Framed mirror doors for a bathroom cabinet need a cross member above and below the glass, and one part should serve both places. Datum: the rail's centreline, with the window's edge 21 to one side of it.

- It fits between two uprights, 250 apart and 12 thick, flush with them front and rear, and is glued to them.
- Each upright has 6 x 25 dowels, half their length standing out, 6 behind the face: one 4 towards the window, one 12 away from it.
- The cabinet's top is 23 from the centreline, on the side away from the window.
- Glass (3 thick) reaches 6 past the window's edge, a 3 mm backing 6.5, with 1 mm pads between; the stack ends flush with the rear.
- The lower rail carries 6 N of glass. A hand on the door's knob, 100 N, tries to skew the frame.
- Steam; white.
- 40,000 a year, two per door.

One rail works in both places because it is symmetrical end to end: turned over, the upper one becomes the lower. It is a strip of 12 mm MDF, 250 x 42 mm, which leaves 2 mm under the cabinet's top.

A rebate 7 mm wide and 7 deep takes glass, pads and backing behind a 5 mm lip. It runs straight through from end to end, so a single pass cuts it.

The skewing load is taken by the glued ends, each with two dowels 16 mm apart. Their holes have 7 mm of board towards the rebate and 6 mm towards the outer edge, so they sit nearly central in the solid part. They are 13.5 mm deep, which leaves 1 mm under the dowel. The ends are bored in a jig, and the long front edges get a 1 mm radius before painting.

The model, in FreeCAD:

```python
"""Door rail. Drawn as the upper rail; the lower one is the same, turned over."""

import FreeCAD as App
import Part
from FreeCAD import Vector

CASE_W = 368
T = 12
INNER_W = CASE_W - 2 * T
REBATE_W = 7
DOWEL_D = 6
DOWEL_L = 25
HOLE_SPARE = 1  # room under a dowel
GAP = 3
DOOR_W = INNER_W - 2 * GAP
STILE_W, RAIL_W, DOOR_R = 44, 42, 1
WINDOW_W = DOOR_W - 2 * STILE_W
LIP = 5
FRAME_DOWELS = (-4, 12)  # from the middle of a rail, outward

rail = Part.makeBox(T, WINDOW_W, RAIL_W, Vector(0, -WINDOW_W / 2, -RAIL_W / 2))
front_edges = [
    e
    for e in rail.Edges
    if e.BoundBox.XMax < DOOR_R and e.BoundBox.YLength > DOOR_R
]
rail = rail.makeFillet(DOOR_R, front_edges)

rebate = Part.makeBox(
    T - LIP, WINDOW_W, REBATE_W, Vector(LIP, -WINDOW_W / 2, -RAIL_W / 2)
)
rail = rail.cut(rebate)

for s in (1, -1):
    for z in FRAME_DOWELS:
        hole = Part.makeCylinder(
            DOWEL_D / 2,
            DOWEL_L / 2 + HOLE_SPARE,
            Vector(T / 2, s * WINDOW_W / 2, z),
            Vector(0, -s, 0),
        )
        rail = rail.cut(hole)

result = rail
Part.show(result)
```
